A cast cover closes the cable side of a robot's wrist, where plugs lie. Seal its rim.

- Datum: the wrist's tilt axis, with x running back along the arm. The rim's outline wraps a circle of 105 mm radius at x = -2 and one of 93 mm radius at x = 320, joined by tangents. Both castings have a flat land at least 7 mm wide inside it.
- Ten M6 screws pass through the joint, in round bosses at least 16 mm across, at x = -73, 34, 145, 256 and 372, each 63, 93, 89, 85 and 63 mm to both sides.
- The screws are tightened to a gap of 1.5 mm. The cover's rear end reaches past the last screws and may lift 0.3 mm more.
- IP67 in coolant and oil mist, 5 to 50 °C; the cover is opened for service.
- We need 1,500 a year.

Coolant and oil rule out most soft foams, and the covers are stiff castings, so solid nitrile rubber suits.

Thickness follows from the gap. A 2 mm sheet is squeezed by 0.5 / 2 = 25% at the screws. At the rear end, where the gap grows to 1.8 mm, 10% is left. A 1.8 mm sheet would have nothing left there. Common 2 mm sheet may come that thin, so each sheet is gauged before cutting and none under 1.9 mm is used; that still leaves 0.1 / 1.9 = 5% at the rear end.

The rim runs from 1.5 to 8 mm inside the outline. Its outer edge is set back so that the squeezed rubber does not bulge out of the joint. Round each screw it widens to a 15 mm eye with a 6.6 mm hole, so the screw holes are sealed too and the screws locate the gasket while the cover goes on.

It is die cut in one piece, with no joints.

The model, in build123d:

```python
"""Wrist gasket."""

import math
from build123d import *

def polar(radius, angle, centre=(0, 0)):
    return centre[0] + radius * math.cos(math.radians(angle)), centre[1] + radius * math.sin(math.radians(angle))


def both(spots):
    """The spots and their mirror images, in order round the outline."""
    return [*spots, *[(s[0], -s[1], *s[2:]) for s in reversed(spots)]]


def point(axis, level, spot=(0, 0)):
    a, b = spot[:2]
    return Vector({"X": (level, a, b), "Y": (a, level, b), "Z": (a, b, level)}[axis[-1]])


def sign(way):
    return -1 if way[0] == "-" else 1


CABLE_FACE = -127
CABLE_CHEEK = [(-2, 0, 105), (320, 0, 93)]
COVER_GASKET_SHEET = 2
COVER_RIM_SPOTS = both([(-73, 63), (34, 93), (145, 89), (256, 85), (372, 63)])


def sheet_plane(axis, level=0):
    return {"X": Plane.YZ.offset(level), "Y": Plane.XZ.offset(-level), "Z": Plane.XY.offset(level)}[axis[-1]]


def wraps(outline):
    """For each circle of an outline: centre, radius, the angle at which the band meets it and the angle that it wraps."""
    if len(outline) == 1:
        return [(outline[0][:2], outline[0][2], 0, 360)]
    pairs = list(zip(outline, [*outline[1:], outline[0]]))
    if sum(p[0] * q[1] - p[1] * q[0] for p, q in pairs) < -1e-6:
        return wraps(outline[::-1])
    leaves = [math.degrees(math.atan2(q[1] - p[1], q[0] - p[0]) - math.acos((p[2] - q[2]) / math.dist(p[:2], q[:2]))) for p, q in pairs]
    return [(c[:2], c[2], leaves[k - 1], (leaves[k] - leaves[k - 1]) % 360 - 360 * (c[2] < 0)) for k, c in enumerate(outline)]


def band(outline, inset=0):
    """The face inside an outline."""
    if len(outline) == 1:
        return Face(Wire.make_circle(outline[0][2] - inset, Plane((*outline[0][:2], 0))))
    arcs = [[polar(r - inset, start + sweep * t, centre) for t in (0, 0.5, 1)] for centre, r, start, sweep in wraps(outline)]
    return Face(Wire([e for k, arc in enumerate(arcs) for e in (Edge.make_line(arcs[k - 1][2], arc[0]), Edge.make_three_point_arc(*arc))]))


way = "-Y"
face = CABLE_FACE
outline = CABLE_CHEEK
wide = 8
screws = COVER_RIM_SPOTS
sheet = COVER_GASKET_SHEET

with BuildPart() as seal:
    with BuildSketch(sheet_plane(way, face)):
        add(band(outline))
        add(band(outline, wide), mode=Mode.SUBTRACT)
        with Locations(*screws):
            Circle(7.5)
            Circle(3.3, mode=Mode.SUBTRACT)
        add(band(outline, 1.5), mode=Mode.INTERSECT)
    extrude(amount=sheet, dir=point(way, sign(way)))

result = seal.part
```
